We need 10,000 a year of the outer left upright of a children's play stand. It holds up one end of a low table and one end of a sloping shelf, and stands on floors that may be uneven.

Dimensions are in mm, forward from the upright's rear edge and up from the floor:

- The table top lies on the upright at 293. It reaches from 10 behind the rear edge to 262 forward. M4 bolts come down through it at 36 and 216.
- The shelf meets the inner face, with M4 threads in its end at 55/148 and 229/101.
- The shelf's front rail has a 6 mm dowel at 258/118 that enters 9 mm.

A child may sit on the table's edge, 250 N straight down, or pull the rail forwards with 70 N. Small children lean on the outside, so no sharp corners there.

The loads are light for a panel. The table's edge rests on more than 200 mm of board, so 250 N gives about 0.1 MPa. Routed 12 mm MDF with paper faces and painted edges is enough.

The top edge is flat for about 225 mm, to support most of the table. The panel grows to about 301 mm near the floor, where it is arched by 23 mm, so the panel stands on two feet rather than on one long edge that would rock.

The table's bolts run into 8 mm barrel nuts, 15 mm below the top edge. Their cross holes open on the inner face, out of sight. The shelf's bolts pass through 4.5 mm holes. The rail's dowel hole is blind, 9 mm deep; a 70 N pull bears on it with 70/(6 x 9) = 1.3 MPa.

The top corners have 20 mm radii, the feet 40 mm, and the face edges 1 mm. There is also one spare bolt hole low at the front.

The model, in FreeCAD:

```python
"""Low side.

x = 0 is the rear edge, with forward as -x, and y = 0 is the floor.
z = 0 is the outer face, and z = T the inner face, which meets the shelf.
SHORT, its joints and SPARE_HOLE are in the stand's axes instead: x across, forward as -y, and z up
from the floor. on_side takes their y and z as the panel's x and y.
"""

import FreeCAD as App
import Part
from FreeCAD import Vector

BOTH = (-1, 1)
T = 12
EDGE = 1
RUN = 0.5
BOLT = (4, 10, 35)
BOLT_SEAT = 2
NUT_D, NUT_SET = 8, 15  # M4 barrel nut
NUT_TAIL = 3.5
BOLT_BORE = 26
DOWEL_D = 6
BAY, SIDE_BAY, DEPTH = 400, 250, 302
FOOT, FOOT_R, ARCH, ARCH_BLEND, REAR_R = 62, 40, 23, 60, 20
LOW_H, LOW_TOP, LOW_BULGE, LOW_R = 293, 260, 10, 20
SPARE_HOLE = (0, -252, 80)  # an empty bolt hole
MIDDLE_X = -BAY / 2 - T
TABLE_BOLTS = (-36, -216)
SLOPE, SHELF_D, SHELF_PITCH = 15, 215, 180
RAIL_DOWEL = 18  # above the shelf: the short rail's end dowels take a pull on its lip
SHORT = App.Placement(
    Vector(MIDDLE_X - SIDE_BAY / 2, -40, 158), App.Rotation(Vector(1, 0, 0), SLOPE)
)
SHELF_BOLTS = [(s * SHELF_PITCH - SHELF_D) / 2 for s in BOTH]
DOWEL_IN_SIDE = 9
SHORT_JOINTS = [SHORT.multVec(Vector(0, y, -T / 2)) for y in SHELF_BOLTS]
SHORT_RAIL_JOINT = SHORT.multVec(Vector(0, -SHELF_D - T / 2, RAIL_DOWEL))


def bore(plane, points, d, depth):
    direction = plane.Rotation.multVec(Vector(0, 0, depth))
    return [
        Part.makeCylinder(d / 2, abs(depth), plane.multVec(Vector(x, y, 0)), direction)
        for x, y in points
    ]


def nut_seats(body, xs, height):
    """Bolt holes in a board's top edge, crossed by holes for barrel nuts from the face at z = T."""
    edge = App.Placement(Vector(0, height, T / 2), App.Rotation(Vector(1, 0, 0), 90))
    face = App.Placement(Vector(0, height - NUT_SET, T), App.Rotation())
    points = [(x, 0) for x in xs]
    return body.cut(bore(edge, points, BOLT[0] + RUN, BOLT_BORE)).cut(
        bore(face, points, NUT_D, -(T / 2 + NUT_TAIL))
    )


def on_side(joints):
    return [(y, z) for _, y, z in joints]


def sagitta_arc(start, end, sag):
    """Arc that bulges by sag to the left of the way from start to end."""
    chord = end - start
    left = Vector(-chord.y, chord.x, 0).normalize()
    return Part.Arc(start, (start + end) * 0.5 + left * sag, end).toShape()


def fillet_corners(body, corners, radius):
    """Round the upright edges that stand on the given corners."""
    edges = [
        e
        for e in body.Edges
        for c in corners
        if all(Vector(v.X, v.Y, 0).distanceToPoint(c) < 1e-3 for v in e.Vertexes)
    ]
    return body.makeFillet(radius, edges)


def side_blank(height, top, bulge, shoulder):
    top_front, top_rear = Vector(-top, height, 0), Vector(0, height, 0)
    rear, front = Vector(0, 0, 0), Vector(-DEPTH, 0, 0)
    arch_rear, arch_front = Vector(-FOOT, 0, 0), Vector(FOOT - DEPTH, 0, 0)
    outline = Part.Wire(
        [
            Part.LineSegment(top_front, top_rear).toShape(),
            Part.LineSegment(top_rear, rear).toShape(),
            Part.LineSegment(rear, arch_rear).toShape(),
            sagitta_arc(arch_rear, arch_front, -ARCH),
            Part.LineSegment(arch_front, front).toShape(),
            sagitta_arc(front, top_front, bulge),
        ]
    )
    body = Part.Face(outline).extrude(Vector(0, 0, T))
    body = fillet_corners(body, [arch_rear, arch_front], ARCH_BLEND)
    body = fillet_corners(body, [rear, front], FOOT_R)
    body = fillet_corners(body, [top_front], shoulder)
    body = fillet_corners(body, [top_rear], REAR_R)
    rims = [e for e in body.Edges if abs(e.Vertexes[0].Z - e.Vertexes[-1].Z) < 1e-3]
    return body.makeFillet(EDGE, rims)


# The two names are the wrong way round: "inner" lies on the outer face, and "outer" on the inner face
inner = App.Placement()
outer = App.Placement(Vector(0, 0, T), App.Rotation())

side = (
    side_blank(LOW_H, LOW_TOP, LOW_BULGE, LOW_R)
    .cut(bore(inner, on_side([*SHORT_JOINTS, SPARE_HOLE]), BOLT[0] + RUN, T))
    .cut(bore(inner, on_side([SPARE_HOLE]), BOLT[1] + RUN, BOLT_SEAT))
    .cut(bore(outer, on_side([SHORT_RAIL_JOINT]), DOWEL_D, -DOWEL_IN_SIDE))
)
side = nut_seats(side, TABLE_BOLTS, LOW_H)

result = side
Part.show(result)
```
